This part closes the right end of the steel electrics box on a remote-controlled mower and carries a cooling fan.

Requirements, measured from the box floor's underside and the front wall's front face:
- The box is 168 mm from front to rear. Its floor has outside bend radii of 4 mm, and this part is welded flush with that outline.
- The lid is 2 mm thick and needs a 1 mm gap. Its outer face lies 201.5 mm up, as far as 80 mm back, and then falls rearward at 37 degrees.
- A chassis wall lies against this part's outer face over the front 40 mm, up to 45 mm high, and is welded to it. The wall's upper rear corner is rounded to 30 mm, which clears the fan's screw heads.
- The 92 mm fan is centred 85 mm back and 85 mm up. Its M4 screws form an 82.5 mm square. A filter, 1.5 mm thick with 0.4 mm mesh, lies between the fan and this part.
- Air must pass, but a 12 mm finger must not.
- Rain and dust; 600 a year.

The outline follows the box. Its lower corners have the floor's 4 mm radius, and its top edge runs 3 mm inside the lid's outer face, which is the lid's thickness plus the gap. That makes it 198.5 mm high in front and about 131 mm at the rear.

It carries a small fan and, as a deep web welded to the chassis wall, part of the box's weight. 2 mm DC01 is enough for both, and it welds easily to a thin box. The laser cuts the outline, screw holes and air slots in one pass, so there is no separate grille to buy or fit.

The slots form three rings out to 40 mm radius, crossed by three 8 mm spokes that hold the centre. The widest slot is 10 mm, which keeps the finger out. Slot corners are rounded to 1.5 mm. The four fan holes are 4.5 mm.

The slots themselves stop neither rain nor dust. The filter's mesh holds back clippings and coarse dust. Fine dust and some spray still get in, and water leaves by the drain holes in the box floor. DC01 rusts, so this part is painted once it is welded.

The model, in FreeCAD:

```python
"""Box end right. x runs forward, y up and z outward.

In x and y the origin is the mower's: the front wall's front face is at x = -278 and the box floor's underside at y = 285.
This part's inner face is at z = 0.
"""

import FreeCAD as App
import Part
from FreeCAD import Vector
from math import asin, cos, degrees, radians, sin, tan

SIDES = (-1, 1)  # both ways from a centre
SHEET = 2
LID_T = 2
BOX_FRONT = -278
BOX_REAR = -446
BOX_Z = 285
TOP_Z = 486.5
LID_KNEE = -358
LID_SLOPE = 37
LID_GAP = 1
FAN_X = -363
FAN_Z = 370
FAN_HOLES = 82.5
SPOKE = 8
CLEAR = {3: 3.4, 4: 4.5, 5: 5.5, 6: 6.6, 8: 9, 10: 11, 14: 14.5, 20: 20.5}


def polar(r, angle, centre=(0, 0)):
    return Vector(centre[0] + r * cos(radians(angle)), centre[1] + r * sin(radians(angle)), 0)


def upright(shape):
    """The edges through the sheet's thickness."""
    return [e for e in shape.Edges if e.BoundBox.ZLength > SHEET / 2]


def sector(r0, r1, a0, a1):
    """Part of a ring, between the spokes at a0 and a1."""
    inner, outer = [], []
    for r, points in ((r0, inner), (r1, outer)):
        half = degrees(asin(SPOKE / 2 / r))
        for a in (a0 + half, (a0 + a1) / 2, a1 - half):
            points.append(polar(r, a, (FAN_X, FAN_Z)))
    wire = Part.Wire([
        Part.Arc(*outer).toShape(),
        Part.LineSegment(outer[2], inner[2]).toShape(),
        Part.Arc(*inner[::-1]).toShape(),
        Part.LineSegment(inner[0], outer[0]).toShape(),
    ])
    solid = Part.Face(wire).extrude(Vector(0, 0, SHEET))
    return solid.makeFillet(1.5, upright(solid))


FAN_CORNERS = [(i * FAN_HOLES / 2, j * FAN_HOLES / 2) for i in SIDES for j in SIDES]

under = LID_T + LID_GAP
knee = LID_KNEE + under * tan(radians(LID_SLOPE / 2))

corners = [
    Vector(BOX_REAR, BOX_Z, 0),
    Vector(BOX_FRONT, BOX_Z, 0),
    Vector(BOX_FRONT, TOP_Z - under, 0),
    Vector(knee, TOP_Z - under, 0),
    Vector(BOX_REAR, TOP_Z - under - (knee - BOX_REAR) * tan(radians(LID_SLOPE)), 0),
]
part = Part.Face(Part.makePolygon(corners + corners[:1])).extrude(Vector(0, 0, SHEET))
part = part.makeFillet(4, [e for e in upright(part) if e.CenterOfMass.y < BOX_Z + 1])
part = part.makeFillet(3, [e for e in upright(part) if e.CenterOfMass.y > FAN_Z and e.CenterOfMass.x < knee + 1])

grille = [sector(r0, r1, a, a + 120) for r0, r1 in ((9, 19), (25, 29.5), (35.5, 40)) for a in (90, 210, 330)]
holes = [Part.makeCylinder(CLEAR[4] / 2, SHEET + 2, Vector(FAN_X + x, FAN_Z + y, -1)) for x, y in FAN_CORNERS]

result = part.cut(grille + holes)
Part.show(result)
```
